- Upright exhaust duct beside a mask aligner's lamp house. It leads the lamp's hot air to the house exhaust.
- Datum: the top of the 3 mm foot plate on which it stands, and the lamp house's right side.
- Inlet: a spigot of 76 mm tube, 1.5 mm wall and 39.5 mm long, 205 mm up and 58 mm behind the lamp house's front, where the lamp house has its port. It ends 0.5 mm from the lamp house.
- Outlet: the same spigot, facing the rear, 355 mm up and 85 mm from the lamp house.
- Flow switch: 48 x 26 mm and 86 mm high, on the inside of the front wall, from 333 to 419 mm up. Its two M4 threads are 38 mm apart across and 72 mm in height.
- A 2 mm lid closes the top.
- Air: 43 m³/h, at most 80 °C.
- Room: 135 mm out from the lamp house, 178 mm front to back.
- In view, wiped with alcohol; 50 a year.

A straight duct with two side ports needs no folding. I saw it from rectangular 304 tube, 90 x 110 mm with a 2 mm wall, and mill the ports. This is not a common size, so the tube must be ordered specially. Foot, lid and spigots are welded on, and the whole is polished. Stainless steel stands the warm air and the alcohol without a coating.

The rear face is 90 mm wide. Between its 4 mm corners that leaves 82 mm flat, so the 76 mm spigot has 3 mm on each side for its weld. The length of 421 mm ends 2 mm above the flow switch.

Both ports are 73 mm, the spigots' bore. There the air moves at 43 / 3,600 / 0.00419 m² = 2.9 m/s. Beside the switch, 86 x 106 − 48 x 26 = 7,868 mm² stays free. That is nearly twice the port's area, so the switch does not choke the flow.

Two 4.5 mm holes in the front wall take the switch's screws from outside.

The model, in CadQuery:

```python
"""Duct.

Sizes count from the machine's planes: x from the wafer's axis, y from the cabinet's front, z from the floor.
There the lamp house's right side is at x = 70, its front at y = 587, and the top of the foot plate at z = 1675.
The finished piece has its origin in the middle of the tube's lower end.
"""

import cadquery as cq

CLEARANCE = {4: 4.5}


class Span:
    """The room that a piece takes: (from, to) along each axis."""

    def __init__(self, x, y, z):
        (self.x0, self.x1), (self.y0, self.y1), (self.z0, self.z1) = x, y, z
        self.xm, self.ym, self.zm = (sum(a) / 2 for a in (x, y, z))
        self.dx, self.dy, self.dz = (b - a for a, b in (x, y, z))
        self.origin = (self.xm, self.ym, self.z0)


SHEET = 2
DUCT = Span((110, 200), (590, 700), (1675, 2096))
FLOW_SWITCH_HOLES = [(120, 2015), (158, 2087)]  # x, z
SPIGOT_D = 76
SPIGOT_WALL = 1.5


def block(dx, dy, dz, radius):
    """A box on the duct's foot, with its upright edges rounded."""
    return (
        cq.Workplane("XY", origin=DUCT.origin)
        .rect(dx, dy)
        .extrude(dz)
        .edges("|Z")
        .fillet(radius)
    )


# Rectangular tube
duct = block(DUCT.dx, DUCT.dy, DUCT.dz, 2 * SHEET).cut(
    block(DUCT.dx - 2 * SHEET, DUCT.dy - 2 * SHEET, DUCT.dz, SHEET)
)

# Spigot openings in the left and back walls
spigot_bore = SPIGOT_D - 2 * SPIGOT_WALL
left_opening = (
    cq.Workplane("YZ", origin=(DUCT.x0, DUCT.ym, 1880))
    .circle(spigot_bore / 2)
    .extrude(SHEET)
)
back_opening = (
    cq.Workplane("XZ", origin=(DUCT.xm, DUCT.y1, 2030))
    .circle(spigot_bore / 2)
    .extrude(SHEET)
)

# Clearance holes for the flow switch's screws in the front wall
flow_switch_holes = (
    cq.Workplane("XZ", origin=(0, DUCT.y0 + SHEET, 0))
    .pushPoints(FLOW_SWITCH_HOLES)
    .circle(CLEARANCE[4] / 2)
    .extrude(SHEET)
)

duct = duct.cut(left_opening).cut(back_opening).cut(flow_switch_holes)

# The piece sits about its own origin
result = duct.translate((-DUCT.xm, -DUCT.ym, -DUCT.z0))
```
